A survey sensor hangs under a drone on soft rubber mounts. If they tear, two of these must catch it; until then they must not touch it.

- Above: a fixed plate, with a countersunk M3 x 8 screw coming down through its 3 mm thickness.
- Below: a floating carrier plate. Its underside is 52.9 mm under the fixed plate's at rest, and it has a 12.5 mm hole around the part.
- With the heaviest sensor the carrier sags by 3.3 mm and sways by 2 mm.
- A washer of 16 x 1 mm and an M3 x 8 screw close the lower end.
- Load when catching: 250 N on one rod, ten times the weight of a 2.5 kg sensor.
- 600 a year.

A plain round rod through the carrier's hole, with the washer below it, is enough. The length decides when it acts. At 59.9 mm the washer hangs 7 mm under the carrier, so the full sag of 3.3 mm leaves more than half of the gap free.

The diameter is 6.35 mm, a stock size of drawn bar, so the outside needs no turning. In the 12.5 mm hole it leaves 3.1 mm all round, against 2 mm of sway. A rod of 9 mm would already touch.

Both ends are faced and tapped M3, 8 mm deep. That suits the 7 mm which the lower screw reaches in past its washer. Under 250 N the screw's core sees about 50 N/mm², and the rod around the thread about 10 N/mm². 6061-T6 is ample for that, and anodising protects it. The threads are masked.

The part in build123d (millimetres):

```python
"""Catch rod. Passes clear through the carrier plate; the washer under it catches the payload if the dampers tear"""

from build123d import *

BELLY = -42
MOUNT_T = 3.04
CARRIER_Z = -96
CARRIER_T = 1.9
MOUNT_Z = BELLY - MOUNT_T
ROD_D = 6.35
ROD_GAP = 7
SLIDE_Z = CARRIER_Z - CARRIER_T
UNDER = (Align.CENTER, Align.CENTER, Align.MAX)
CUT = Mode.SUBTRACT


def level(z):
    return Plane.XY.offset(z)


def holes(plane, points, diameter, depth):
    """Plain holes from a plane into the piece that is being built."""
    with Locations(plane), Locations(*points):
        Cylinder(diameter / 2, depth, align=UNDER, mode=CUT)


length = MOUNT_Z - SLIDE_Z + ROD_GAP
with BuildPart() as rod:
    Cylinder(ROD_D / 2, length, align=UNDER)
    holes(level(0), [(0, 0)], 3, 8)
    holes(level(8 - length), [(0, 0)], 3, 8)

result = rod.part
```
